An optical encoder runs on two small bearings of its own and must come off a motor's shaft as one unit. Its hub joins shaft, bearings and disc. Distances are rearward from the shaft's shoulder.

- Shaft: shoulder 20 mm across, then a tail 9.98 mm in diameter and 15 mm long with an M4 thread in its end. A 2 mm pin, centred at 1.3 mm, stands 2.2 mm out of the tail and sets the angle.
- Bearings 15 x 24 x 5, from 4 to 9 mm and from 11.2 to 16.2 mm, with a spacer between their inner rings.
- Glass disc: bore 15 mm, 1 mm thick, front face at 18.5 mm, bonded on.
- A fixed circuit board with a 10 mm hole begins at 21.2 mm.
- Speed to 5000 rpm, next to no torque. The optics must stay free of rust and oil.
- 20,000 a year.

One M4 screw from behind clamps the hub, so a technician can release it through the hole in the board. The 10 mm bore is 16 mm deep, 1 mm more than the tail. The hub's nose therefore bears on the shaft's shoulder, and the 4 mm floor under the screw's head never touches the tail.

Stainless 303 turns easily and needs neither plating nor oil near the disc. The bearing journal and the bore are turned in one chucking, so they run true to each other. The journal is 15.01 mm for a light press. The rear bearing stops at a 17.5 mm shoulder, and a snap ring in a 14.3 mm groove holds the front one.

Behind the shoulder a 21 mm face carries the disc, with a 14.96 mm pilot that leaves play to centre it before the adhesive sets. A slot 2.05 mm wide in the nose takes the pin. The hub ends at 20 mm, 1.2 mm short of the board.

CAD program (build123d, mm):

```python
"""Encoder hub. z points rearward from the front face of the front bearing, 4 mm behind the shaft's shoulder."""

from build123d import *

CLEARANCE = {2: 2.4, 3: 3.4, 4: 4.5, 5: 5.5}
LEAD_IN = 0.5
BEARING_FIT = 0.01
TAIL_D = 10
TAIL_L = 15
PIN_D = 2
ENCODER_BEARING = (15, 24, 5)  # 6802
BORE_CLIP, HUB_CLIP = (25.2, 1.2, 1.3), (14.3, 1, 1.1)  # snap rings: groove, thickness, groove's width
ENCODER_WAVE_H = 1
SPACER_L = ENCODER_WAVE_H + BORE_CLIP[1]
BEARING_PAIR = 2 * ENCODER_BEARING[2] + SPACER_L
HUB_NOSE, HUB_L, HUB_SHOULDER_D, DISC_SEAT_D, DISC_SEAT_T = 4, 16, 17.5, 21, 1.5
HUB_SLOT_W, HUB_SLOT_L = PIN_D + 0.05, 2.5
DISC_ID = 15
DISC_Z = 14.5


def half_section(points):
    """The face to revolve about z, from its (radius, z) corners."""
    with BuildSketch(Plane.XZ) as section:
        with BuildLine():
            Polyline(*points, close=True)
        make_face()
    return section.sketch


def band(inside, outside, low, high):
    """The half section of a plain ring."""
    return half_section([(inside / 2, low), (outside / 2, low), (outside / 2, high), (inside / 2, high)])


def step(diameter, start, end, lead=LEAD_IN):
    """One diameter of a turned piece, with a chamfer where it starts."""
    return [(diameter / 2 - lead, start), (diameter / 2, start + (lead if end > start else -lead)), (diameter / 2, end)]


HUB_FRONT = [*step(ENCODER_BEARING[0] + BEARING_FIT, -HUB_NOSE, BEARING_PAIR, 0.3), (HUB_SHOULDER_D / 2, BEARING_PAIR), (HUB_SHOULDER_D / 2, DISC_Z - DISC_SEAT_T),
             (DISC_SEAT_D / 2, DISC_Z - DISC_SEAT_T), (DISC_SEAT_D / 2, DISC_Z)]
HUB_REAR = step(DISC_ID - 0.04, HUB_L, DISC_Z, 0.3)
HUB_FLOOR = TAIL_L - HUB_NOSE + 1
HUB_BORE = [(TAIL_D / 2 + 0.3, -HUB_NOSE), (TAIL_D / 2, -HUB_NOSE + 0.3), (TAIL_D / 2, HUB_FLOOR), (CLEARANCE[4] / 2, HUB_FLOOR)]

with BuildPart() as hub:
    revolve(half_section([*HUB_FRONT, *HUB_REAR[::-1], (CLEARANCE[4] / 2, HUB_L), *HUB_BORE[::-1]]), Axis.Z)
    groove, thick, width = HUB_CLIP
    revolve(band(groove, DISC_SEAT_D, -thick, width - thick), Axis.Z, mode=Mode.SUBTRACT)
    with Locations((0, 0, -HUB_NOSE)):  # for the pin in the shaft's tail
        Box(HUB_SLOT_W, DISC_SEAT_D, HUB_SLOT_L, align=(Align.CENTER, Align.MIN, Align.MIN), mode=Mode.SUBTRACT)

result = hub.part
```
